The base of a robot arm is closed underneath by a flat steel plate 200 mm across, and we need the seal between the two. The machined seat in the base runs from a 172 mm opening out to a 201 mm recess wall. Midway between two of the screws, a motor pocket notches the seat's inner edge out to a radius of 91 mm.

Six M4 screws on a 184 mm circle, 60° apart, hold the plate. They are tightened to only 1 N·m and should leave a gap of 0.8 mm. Coolant and oily dust lie around the base, and the plate comes off for belt work. We build 400 arms a year.

Oil and coolant point to nitrile, and a flat ring is die-cut from 1 mm sheet. Closing to 0.8 mm squeezes it by a fifth.

I don't cover the whole seat. The band is 9 mm wide, from 175 to 193 mm across, centred on the screw circle. Six M4 at 1 N·m pull with roughly 1.25 kN each, 7.5 kN together. Over about 5,100 mm² that is 1.5 MPa, enough to squeeze soft nitrile; a wider band would get less.

The outside stays 4 mm clear of the recess wall, so the rubber has room to spread. At the motor pocket the seat begins at radius 91, which still leaves more than 5 mm of rubber on metal. The six 4.5 mm holes keep 2.25 mm of band on either side, so the seal passes both inside and outside each screw, and the screws hold the ring in place during fitting.

CAD program (CadQuery, mm):

```python
"""Bottom gasket."""

import cadquery as cq

GASKET = 1
CLEAR = {2.5: 2.9, 3: 3.4, 4: 4.5, 5: 5.5, 6: 6.6}
BOTTOM_CIRCLE = 184
BOTTOM_ANGLES = range(30, 360, 60)

d = CLEAR[4]

result = (
    cq.Workplane("XY")
    .circle((BOTTOM_CIRCLE + 9) / 2)
    .circle((BOTTOM_CIRCLE - 9) / 2)
    .extrude(GASKET)
    .cut(
        cq.Workplane("XY")
        .polarArray(BOTTOM_CIRCLE / 2, BOTTOM_ANGLES.start, 360, len(BOTTOM_ANGLES))
        .circle(d / 2)
        .extrude(GASKET)
    )
)
```
